- Pressure tube of a single-acting lift ram that stands upright in a stacker's mast. Two per truck, 200 a year.
- Oil at up to 23 MPa, held for hours under load.
- A guide piston, 39 mm with a wear ring for a 40 mm bore and 50 mm long, travels 1,455 mm inside it.
- Below: a welded-on base whose 39.8 mm spigot reaches 6 mm into the tube; the piston lands on the spigot.
- Above: a welded-on collar that carries the rod's gland. The piston's upper stop is the gland, level with the tube's top end.
- If the piston meets the gland at full pressure, the tube is pulled with the whole force on its bore.
- It passes through a 53.8 mm hole in a fixed shelf.

Stock honed tube in S355, 40 mm inside and 50.8 outside, meets every demand with a saw cut. Boring a 1.5 m tube in the shop would cost far more, and the wear ring needs a smooth bore.

**Length.** Spigot, piston and stroke add up to 6 + 50 + 1,455 = 1,511 mm.

**Wall.** At 23 MPa the hoop stress at the bore of this 5.4 mm wall is 23 x (25.4² + 20²) / (25.4² - 20²) = 98 MPa. On the upper stop the pull is 23 x 1,257 mm² = 29 kN over 770 mm², or 38 MPa. Both leave a wide margin to the 355 MPa yield, which the welds at the ends can use.

**Outside.** The tube keeps 1.5 mm all round in the shelf's hole. It has no ports or threads; those belong in the base and collar, where there is more metal.

The model, in CadQuery:

```python
"""Cylinder barrel."""

import cadquery as cq

PLATE_16 = 15.88
STROKE = 1455  # of the cylinders; the forks go twice as far
LEG_TOP = 78.8
BASE_TOP = LEG_TOP + PLATE_16
RAM_BORE = 40
BARREL_D = 50.8
RAM_BASE_H = 45
RAM_SPIGOT = 6
PISTON_H = 50
PISTON_Z = BASE_TOP + RAM_BASE_H + RAM_SPIGOT
BARREL_TOP = PISTON_Z + PISTON_H + STROKE

barrel = (
    cq.Workplane("XY")
    .circle(BARREL_D / 2)
    .circle(RAM_BORE / 2)
    .extrude(BARREL_TOP - BASE_TOP - RAM_BASE_H)
)

result = barrel
```
